Carrier for the friction linings of a motor's holding brake, 3,000 a year. It turns with the shaft and is squeezed between two flat steel faces by 1,200 N.

- It slides on a hub with involute teeth: module 2, 34 teeth, 20°, tip 72 mm, root 63 mm.
- On assembly it passes over a bearing 62 mm across; leave at least 1 mm all round.
- A lining 1.5 mm thick with a 104 mm bore is bonded to each side. Lining and disc share one outside diameter.
- Three fixed posts, 9.85 mm across, stand at radius 68.5. They can shift slightly on their screws and must not be touched in running.
- Holding torque is 55 N m; rocking on the hub should stay below 0.3°.
- The total running gap is only 0.2 mm when the brake is new.
- Thickness at most 3.5 mm.

With a running gap of 0.2 mm, flat and parallel faces matter most. The disc is a ring laser cut from S355 sheet, with its teeth broached. Both faces are then ground to 2.8 mm before the linings go on.

The outside is 125 mm. The posts' inner sides lie at 68.5 − 4.9 = 63.6 mm, so 1.07 mm stays free, and the linings keep 10.5 mm of radial width.

The inner teeth are stubs that end on a 65.6 mm circle, which clears the bearing by 1.8 mm all round. They still overlap the hub's teeth by 3.2 mm. At 34 mm radius, 55 N m is 1.6 kN; over 34 flanks of 3.2 × 2.8 mm that is about 5 MPa, low enough for unhardened steel even if few teeth share it. Play of 0.15 mm lets the disc slide, and allows 0.15 / 34 rad = 0.25° of rocking.

The part in build123d (millimetres):

```python
"""Brake disc."""

import math
from build123d import *

DISC_T = 2.8
BRAKE_SCREW_R = 68.5
SPACER_D = 10
DISC_D = 2 * BRAKE_SCREW_R - SPACER_D - 2  # it clears the spacers wherever they sit on their screws, and they keep it near the axis until it finds the hub
SPLINE_MODULE = 2
SPLINE_TEETH = 34
SPLINE_PLAY = 0.15


def tan(degrees):
    return math.tan(math.radians(degrees))


def polar(r, degrees):
    return r * math.cos(math.radians(degrees)), r * math.sin(math.radians(degrees))


def tooth_gap(module, teeth, backlash, root, tip):
    """One gap of an involute gear of 20 degrees, centred on +X, between two radii."""
    pitch = module * teeth / 2
    base = pitch * math.cos(math.radians(20))

    def flank(r, side):
        pressure = math.acos(min(base / r, 1))
        half = (math.pi * module / 2 + backlash) / (2 * pitch) - (tan(20) - math.radians(20)) + math.tan(pressure) - pressure
        return polar(r, side * math.degrees(half))

    with BuildSketch() as gap:
        with BuildLine():
            for side in (1, -1):
                ThreePointArc(flank(root, side), flank((root + tip) / 2, side), flank(tip, side))
            Line(flank(root, 1), flank(root, -1))
            Line(flank(tip, 1), flank(tip, -1))
        make_face()
    return gap.sketch


def spline_outline(backlash, root, tip):
    with BuildSketch() as spline:
        Circle(tip)
        with PolarLocations(0, SPLINE_TEETH, 180 / SPLINE_TEETH):
            add(tooth_gap(SPLINE_MODULE, SPLINE_TEETH, backlash, root, tip + 0.3), mode=Mode.SUBTRACT)
    return spline.sketch


SPLINE_R = SPLINE_MODULE * SPLINE_TEETH / 2
SPLINE_ROOT = SPLINE_R - 0.6 * SPLINE_MODULE  # where the disc's stub teeth end


def disc_spline():
    return spline_outline(-SPLINE_PLAY, SPLINE_ROOT, SPLINE_R + 1.2 * SPLINE_MODULE)


with BuildPart() as disc:
    with BuildSketch():
        Circle(DISC_D / 2)
        add(disc_spline(), mode=Mode.SUBTRACT)
    extrude(amount=DISC_T)

result = disc.part
```
